Under each fork tip of a hand pallet truck, a small roller helps the empty forks over a pallet's bottom board, which is 22 mm thick. It turns on a fixed steel pin of 12 mm, whose axis is 24 mm above the floor with the forks fully down. On each side stands a steel skid, with 41 mm between the two; the skids' rounded heels reach 16 mm from the pin's axis, and their sloping fronts meet the board first. The roller must take over from them, yet stay off the floor. It carries perhaps 200 N, for a moment at a time, among dust and without any greasing. The forks' makers need 300 a year.

Two radii frame the size: more than 16 mm, or the skids would keep scraping on the board, and less than 24 mm, or the roller would touch the floor. I choose 18 mm. The roller then stands 2 mm proud of the skids and clears the floor by 6 mm.

It is 40 mm long, which leaves 1 mm between the skids. The bore is 12.2 mm and runs straight on the pin. With 200 N on 12 by 40 mm the pressure is 0.4 MPa, so neither a bush nor a bearing is called for.

Acetal slides dry on steel and doesn't rust or mark the boards. A steel roller would want grease in a place that collects dust. The part is a plain sleeve turned from rod, with 0.5 mm chamfers on all edges, and a mould would not pay for so simple a shape in these numbers.

CAD program (CadQuery, mm):

```python
"""Nose roller."""

import cadquery as cq

SLIP = 0.2  # play of the bore on the pin, on the diameter
LEAD = 0.5
NOSE_ROLLER_D = 36
NOSE_ROLLER_W = 40
NOSE_PIN_D = 12
bore = NOSE_PIN_D + SLIP
outside = NOSE_ROLLER_D
length = NOSE_ROLLER_W
lead = LEAD

result = (
    cq.Workplane("XY")
    .circle(outside / 2)
    .circle(bore / 2)
    .extrude(length)
    .edges("%CIRCLE")
    .chamfer(lead)
)
```
